Needed: 60 worms a year for the turntable drive of a measuring machine. The table must stay where it is when the motor is off.

Positions count along the worm's axis from the middle of the mesh, positive toward the motor.

- Wheel: bronze, 160 teeth, module 1, 8 mm wide, teeth leaning for a right-hand worm. Its axis is 90 mm away.
- Two ball bearings 10 × 26 × 8, outer faces at −44 and +44. They are preloaded against each other through the worm. Their common bore, 26 mm, is the room for the thread.
- Clamp coupling with a 5 mm bore, starting at +55; the motor shaft's end comes to +66.
- Motor torque 0.25 N m at up to 670 rev/min; thrust from the wheel up to 150 N.
- Greased; plaster dust in the room.

The wheel's pitch radius is 80 mm, so 10 mm remain for the worm: 20 mm pitch diameter. A single start of module 1 then has a lead angle of 2.9°, low enough to lock itself.

I take 42CrMo4 and turn the whole piece, thread included. The journals are ground to 10.005 mm for a light press in the bearings, and the flanks are polished because they slide on bronze.

The thread is 24 mm long with its ends bevelled, which leaves about six full turns. On both sides a 13 mm shank runs to the bearings and gives their inner rings a shoulder, so preload and thrust pass straight through the worm.

The 5 mm tail ends at 64 mm: 9 mm sit in the coupling and 2 mm stay free before the motor shaft. It twists with 16 × 250 / (π × 5³) = 10 MPa.

The part in build123d (millimetres):

```python
"""Table worm."""

from dataclasses import dataclass
from math import atan, degrees, pi, radians, tan
from build123d import *

LEAD_IN = 0.5


def tand(angle):
    return tan(radians(angle))


PRESSURE_ANGLE = 20


@dataclass(frozen=True)
class Gear:
    """A single-start worm in two ball bearings, with its wheel and its preload plug. Lengths count along the worm from its middle."""
    module: float
    teeth: int
    worm_d: float
    worm_l: float
    shank_d: float
    bearing: tuple
    span: float  # to the bearings' outer faces
    shoulder_d: float  # clear of their inner rings
    bar_end: float  # where the housing ends toward the motor
    plug_d: float
    plug_l: float
    plug_key: float

    @property
    def centres(self):
        return (self.module * self.teeth + self.worm_d) / 2

    @property
    def lead(self):
        return pi * self.module

    @property
    def lead_angle(self):
        return degrees(atan(self.module / self.worm_d))

    @property
    def root_w(self):
        return 0.66 * self.module


TABLE_GEAR = Gear(module=1, teeth=160, worm_d=20, worm_l=24, shank_d=13, bearing=(10, 26, 8), span=44, shoulder_d=22.5, bar_end=52, plug_d=27, plug_l=9, plug_key=10.1)  # 6000 bearings
SHAFT_D = 5
TAIL_L = 12
C = LEAD_IN
TIGHT = 0.005


def worm_section(gear):
    journal, inner, tip, half, end = gear.bearing[0] + TIGHT, gear.span - gear.bearing[2], gear.worm_d + 2 * gear.module, gear.worm_l / 2, gear.bar_end + TAIL_L
    return [(0, -gear.span), (journal, -gear.span, C), (journal, -inner), (gear.shank_d, -inner), (gear.shank_d, -half), (tip, -half, 2.4 * gear.module), (tip, half, 2.4 * gear.module),
            (gear.shank_d, half), (gear.shank_d, inner), (journal, inner), (journal, gear.span + 1), (SHAFT_D, gear.span + 2), (SHAFT_D, end, C), (0, end)]


def section_points(section):
    """(radius, z) round a turned section, with its chamfers."""
    plain, points = [Vector(p[0] / 2, p[1]) for p in section], []
    for i, p in enumerate(section):
        if len(p) == 2:
            points.append(plain[i])
        else:
            points += [plain[i] + (plain[k % len(plain)] - plain[i]).normalized() * p[2] for k in (i - 1, i + 1)]
    return [(p.X, p.Y) for p in points]


def outline(points, plane=Plane.XY):
    with BuildSketch(plane) as sketch:
        with BuildLine():
            Polyline(*points, close=True)
        make_face()
    return sketch.sketch


def turned(section):
    revolve(outline(section_points(section), Plane.XZ), Axis.Z)


gear = TABLE_GEAR

root, top = gear.worm_d / 2 - 1.25 * gear.module, gear.worm_d / 2 + gear.module + 0.1
wide = gear.root_w / 2 + (top - root) * tand(PRESSURE_ANGLE)
turns = round(gear.worm_l / 2 / gear.lead) + 1
path = Helix(gear.lead, gear.lead, gear.worm_d / 2)
groove = outline([(root, -gear.root_w / 2), (top, -wide), (top, wide), (root, gear.root_w / 2)], Plane.XZ)
one_turn = sweep(groove, path, is_frenet=True)
with BuildPart() as worm:
    turned(worm_section(gear))
    for k in range(-turns, turns + 1):
        add(Pos(0, 0, (k - 0.5) * gear.lead) * one_turn, mode=Mode.SUBTRACT)

result = worm.part
```
